Four identical wheels a truck guide the leaf chains of a lift mast: 1,200 a year.

Everything is measured from the wheel's own centre. The chain turns through 180°, and its two runs hang 53 mm either side of the centre, measured to the chain's middle. The chain has 15.875 mm pitch; its plates are 15 mm deep and it is 22.5 mm wide over the pins. Each run pulls with up to 9.4 kN.

The wheel turns on a fixed 25 mm pin, on a pressed-in composite bush 28 mm outside and 25 long. Its supports stand 33 mm apart. A keeper passes 65 mm from the centre. The wheel turns slowly, up to five turns in each direction per lift, in an indoor hall, and a slack chain must not climb off it.

The runs fix the tread: 106 mm between chain centres less one plate depth gives 91 mm. That is 5.7 chain pitches, so the links bend gently.

A wheel this small, round all over, is turned from C45 bar. The chain's plate edges press on the tread, and C45 resists them better than mild steel. Its blackened surface holds oil.

The wheel is 32 mm wide, which leaves 0.5 mm each side between its supports. Flanges 4 mm thick leave a groove of 24 mm for a chain 22.5 wide over its pins. They are 116 mm in diameter and so stand 12.5 mm above the tread, past the chain's pins, and hold a slack chain in line. The keeper still clears them by 7 mm.

Both runs together load the bush with 18.8 kN, or 30 MPa on 25 x 25 mm. The bore is a plain 28 mm for its press fit.

The model, in build123d:

```python
"""Chain sheave."""

from build123d import *

SHEAVE_PITCH = 106
SHEAVE_D = 116
SHEAVE_W = 32


def outline(plane, points, holes=(), windows=()):
    """A sketch from corners (u, v) or (u, v, radius), less round holes (u, v, diameter) and windows."""
    with BuildSketch(plane) as sketch:
        for corners, mode in [(points, Mode.ADD), *[(w, Mode.SUBTRACT) for w in windows]]:
            with BuildSketch(mode=mode) as part:
                Polygon(*[p[:2] for p in corners], align=None)
                for p in corners:
                    if len(p) > 2 and p[2]:
                        fillet(part.vertices().sort_by_distance((p[0], p[1], 0))[0], p[2])
        for u, v, d in holes:
            with Locations((u, v)):
                Circle(d / 2, mode=Mode.SUBTRACT)
    return sketch.sketch


def spun(profile, mode=Mode.ADD):
    """Revolves corners (radius, z) about the z axis."""
    revolve(outline(Plane.XZ, profile), axis=Axis.Z, mode=mode)


CHAIN_D = 15
bore = 28
width = SHEAVE_W
tread = SHEAVE_PITCH - CHAIN_D
flange = SHEAVE_D

r, w = flange / 2, width / 2
with BuildPart() as part:
    spun([(bore / 2, -w), (r, -w), (r, 4 - w), (tread / 2, 4 - w), (tread / 2, w - 4), (r, w - 4), (r, w), (bore / 2, w)])

result = part.part
```
